A camera head on a drone pans and tilts by 45° each way. This part hangs from the pan servo and carries the tilt servo. The datum is the centre of the pan horn's lower face; x is right, y toward the wall, z up.

- The pan horn is 20 mm across, with M3 threads at y = ±7 and a 5.5 mm screw head in the middle. M3 × 6 screws come from below.
- The tilt axis runs along x at y = 8, z = −15.4, and its horn points left.
- The tilt servo's ears bear on a plane at x = −8. Its body is 40.4 × 20 mm and extends from 10.1 mm on the wall's side of the axis. Its four screws, 2.9 × 9.5 mm, are 49.5 × 10 mm apart; the ears are 2.5 mm thick. Its round lead, 3.2 mm thick, leaves the middle of the body's end on the wall's side, 22.7 mm to the right of the ears' plane; the servo goes in from the left, lead first.
- Payload: 0.5 kg at x = −45, y = 26.
- Wet outdoors; 10 a year.

Two servos at right angles call for an L: a level plate on the pan horn and an upright wall for the tilt servo. Printed in PA12, it is one piece with no joint to work loose.

The wall is 7 mm thick because the screws reach 9.5 − 2.5 = 7 mm past the ears, into 2.3 mm pilot holes. Its window is 0.4 mm larger than the servo all round, with a notch for the lead, which is 3.2 mm thick and must pass the wall as the servo goes in. A notch 2.2 mm deep from the servo's body would stop it, as even with the servo pushed across only 2.6 mm would be free. So the notch is 4.5 mm deep from the body and 4 mm wide, which still leaves 1.8 mm to the pilot holes.

The plate is 5 mm thick, thinned to 3 mm under the two horn screws so that 3 mm of thread engages. Their 6.6 mm seats continue down as grooves in the wall, which lets the key in.

The payload sits 52 mm from the pan axis and bends the plate with 0.26 N·m. Even with the whole section through the screw seats taken as 3 mm thick, that is only about 5 MPa.

The part in CadQuery (millimetres):

```python
"""Pan yoke. The axes point as in the brief, whose datum lies at (0, 66, -114.6) here."""

import cadquery as cq

CLEAR = {2.5: 2.9, 3: 3.4, 4: 4.5}
PILOT = {2.2: 1.7, 2.9: 2.3}  # for thread-forming screws
PAN_Y = 66
PAN_Z = -98
TILT_X = -8
TILT_Y = 74
TILT_Z = -130
SERVO = (40.4, 20, 36.7)
SERVO_AXIS = 10.1
SERVO_EARS = 54.5
SERVO_MID = SERVO_AXIS - SERVO[0] / 2
SERVO_SCREWS = [(SERVO_MID + x, y) for x in (-24.75, 24.75) for y in (-5, 5)]
HORN_TOP = 16.6
HORN_SCREWS = 14
PAN_PLATE_T, PAN_SEAT_T, PAN_WALL_T = 5, 3, 7

# The window, the notch for the lead and the four pilot holes for a servo.
servo_seat = (
    cq.Workplane("YZ", origin=(TILT_X, TILT_Y, TILT_Z))
    .moveTo(SERVO_MID, 0)
    .rect(SERVO[0] + 0.8, SERVO[1] + 0.8)
    .extrude(PAN_WALL_T)
    .moveTo(SERVO_AXIS + 2.25, 0)
    .rect(4.5, 4)  # the 3.2 mm lead passes here, between the pilot holes
    .extrude(PAN_WALL_T)
    .pushPoints(SERVO_SCREWS)
    .circle(PILOT[2.9] / 2)
    .extrude(PAN_WALL_T)
)

HORN_HOLES = [(0, -HORN_SCREWS / 2), (0, HORN_SCREWS / 2)]

top, middle = PAN_Z - HORN_TOP, TILT_Y + SERVO_MID

horn_seat = (
    cq.Workplane("XY", origin=(0, PAN_Y, top))
    .circle(6.5 / 2)
    .extrude(-PAN_PLATE_T)
    .pushPoints(HORN_HOLES)
    .circle(CLEAR[3] / 2)
    .extrude(-PAN_PLATE_T)
)

# seats and way in for the screws' heads
head_seats = (
    cq.Workplane("XY", origin=(0, PAN_Y, top - PAN_SEAT_T))
    .pushPoints(HORN_HOLES)
    .circle(6.6 / 2)
    .extrude(-2 * (top - TILT_Z))
)

wall = (
    cq.Workplane("YZ", origin=(TILT_X, middle, TILT_Z))
    .rect(SERVO_EARS + 3, 2 * (top - TILT_Z))
    .extrude(PAN_WALL_T)
    .edges("|X")
    .fillet(4)
)

plate = (
    cq.Workplane("XY", origin=(0, 0, top))
    .polyline([
        (TILT_X, middle - 24),
        (2, middle - 24),
        (10, PAN_Y - 8),
        (10, PAN_Y + 8),
        (2, middle + 24),
        (TILT_X, middle + 24),
    ])
    .close()
    .extrude(-PAN_PLATE_T)
)

result = wall.union(plate).cut(servo_seat).cut(horn_seat).cut(head_seats)
```
